Owners lift the dust bin of a robot vacuum cleaner straight up by its cover, and take the cover off to empty it. Origin on the floor under the robot's centre, y to the nose, z up, in mm.
- Tub rim: x ±69.2, y −83.2 to 5.2, corner radii 21.2 at the rear and 13.2 at the front, top at z 68.4. A band round the outside ends at z 61, with a free lower edge.
- A 2 mm foam ring seals on a ledge inside the rim, at z 62.6.
- Filter and screen stand at y −77.4 to −65, 80 wide, tops at z 61.6. They must not ride up.
- The bin's well has its walls at x ±72; a rib of the robot's lid is at z 71.1, and sinks to z 70.3 while the lid is pressed to open it.
- Lifting force up to 10 N, with two fingers, no tools.
- The owner should see how full the bin is.
- 30,000 a year; the mould has no slides.

Seeing the dust calls for a clear plastic, and hooks that flex at every emptying call for a tough one, so I mould the cover in PC.

It is a 1.8 mm plate whose top, at z 70.2, leaves 0.9 under the lid, and 0.1 while the lid is pressed, so the plate can't grow thicker upward. There is no height for a handle, so two pockets 14 mm deep go down into the bin. The 12 mm bridge between them is what finger and thumb grip.

A hook on each side catches about 0.5 under the band, and bends by 0.6 to pass its top. Its leg is about 1.25 thick and 7.4 long, so the strain is 1.5 × 1.25 × 0.6 / 7.4² = 2%. The hooks end at x 70.7, inside the well. Tapered windows above the barbs let the mould form them without slides; they lie over the tub's rim, so they do not leak.

A lip ends at z 63.9 and squeezes the 2 mm foam to 1.3. A cross rib stops 0.1 above the filter.

The part in CadQuery (millimetres):

```python
"""Bin cover. Two hooks hold it on the bin's band; two finger pockets lift the bin."""

import cadquery as cq

DRAFT = 0.6  # degrees
SHUT_OFF = 3.5  # degrees: the lean of an edge along which the mould's halves shut on each other
GATE_ROOM = 0.6  # extra room for the mark that a gate leaves
SIDES = (-1, 1)  # left, right
BIN_X, BIN_Y, BIN_Z, BIN_WALL = 68, (-82, 4), (14, 68.4), 1.6
BIN_INSIDE_R, BIN_OUTSIDE_R, BIN_HOOK_W = BIN_WALL / 2, 1.5 * BIN_WALL, 10.5
BAND_Z = 61
BAND = 1.2
BIN_HOOK_Y = -42
FILTER = (80, 10, 46)
FILTER_Y = -77.4
SEAL_Z = BAND_Z + BIN_WALL + 1.3
BIN_MIDDLE = (0, sum(BIN_Y) / 2)


def at(centre, z):
    """A level workplane with its origin over the centre, at the height z."""
    return cq.Workplane("XY", origin=(*centre, z))


def tile(w, h, r):
    return cq.Sketch().rect(w, h).vertices().fillet(r)


def level(z, w, h, centre):
    """Selects the edges that lie flat at the height z, within w by h about the centre."""
    x, y = centre
    return cq.selectors.BoxSelector(
        (x - w / 2, y - h / 2, z - 0.1), (x + w / 2, y + h / 2, z + 0.1), boundingbox=True
    )


def bin_outline(grow=0):
    """The bin's outline about its middle."""
    return (
        cq.Sketch()
        .rect(2 * (BIN_X + grow), BIN_Y[1] - BIN_Y[0] + 2 * grow)
        .vertices("<Y")
        .fillet(20 + grow)
        .reset()
        .vertices(">Y")
        .fillet(12 + grow)
        .reset()
    )


def hook_window(side, end):
    """The opening over a barb of the bin's cover tapers with the hook."""
    x, top = BIN_X + BAND, BIN_Z[1] + 1.8
    return at((side * (x - 0.25), BIN_HOOK_Y), top).rect(1.9, BIN_HOOK_W).extrude(end - top, taper=SHUT_OFF)


z0, z1, x, filter_top = BIN_Z[1], BIN_Z[1] + 1.8, BIN_X + BAND, BIN_Z[0] + BIN_WALL + FILTER[2] + 0.1
hook = [
    (x + 0.2, z1),
    (x + 1.5, z1),
    (x + 1.35, BAND_Z - 2.4),
    (x + 0.2, BAND_Z - 2.4),
    (x - 0.6, BAND_Z - 0.6),
    (x - 0.6, BAND_Z - 0.05),
    (x + 0.1, BAND_Z - 0.05),
]
hooks = (
    cq.Workplane("XZ", origin=(0, BIN_HOOK_Y, 0))
    .polyline(hook)
    .close()
    .extrude(BIN_HOOK_W, both=True)
    .mirror("YZ", union=True)
    .intersect(at((0, BIN_HOOK_Y), z1).rect(200, BIN_HOOK_W).extrude(BAND_Z - 3 - z1, taper=SHUT_OFF))
)

cover = at(BIN_MIDDLE, z0).placeSketch(bin_outline(BAND)).extrude(z1 - z0)
rim = at(BIN_MIDDLE, z0).placeSketch(bin_outline(BAND - BIN_WALL - 0.15)).extrude(SEAL_Z - z0, taper=DRAFT)
inside = at(BIN_MIDDLE, SEAL_Z).placeSketch(bin_outline(-BIN_WALL - 0.2)).extrude(z0 - SEAL_Z, taper=DRAFT)
cover = cover.union(rim).cut(inside)
cover = cover.edges(level(z0, 134, 84, BIN_MIDDLE)).fillet(BIN_INSIDE_R)

# holds filter and screen down
rib_centre = (0, FILTER_Y + FILTER[1])
cover = cover.union(at(rib_centre, z0).rect(FILTER[0] - 0.4, 1.6).extrude(filter_top - z0, taper=DRAFT))
cover = cover.edges(level(z0, 82, 3, rib_centre)).fillet(BIN_INSIDE_R)

for s in SIDES:
    ear = at((s * x, BIN_HOOK_Y), z0).rect(3, 16).extrude(z1 - z0).edges("|Z").fillet(0.8)
    cover = cover.union(ear).cut(hook_window(s, z0))

    centre = (s * 15, BIN_HOOK_Y)
    cover = cover.union(at(centre, z0).placeSketch(tile(21, 31, 8)).extrude(-14, taper=2))
    cover = cover.edges(level(z0, 22, 32, centre)).fillet(BIN_INSIDE_R)
    cover = cover.edges(level(z0 - 14, 22, 32, centre)).fillet(BIN_OUTSIDE_R)
    cover = cover.cut(at(centre, z1).placeSketch(tile(18, 28, 6.5)).extrude(z0 - 12.4 - z1, taper=2))
    cover = cover.edges(level(z0 - 12.4, 22, 32, centre) + level(z1, 22, 32, centre)).fillet(BIN_INSIDE_R)

cover = cover.union(hooks)
cover = cover.cut(at(rib_centre, filter_top).rect(6, 3).extrude(GATE_ROOM, taper=DRAFT))  # for the screen's gate

result = cover
```
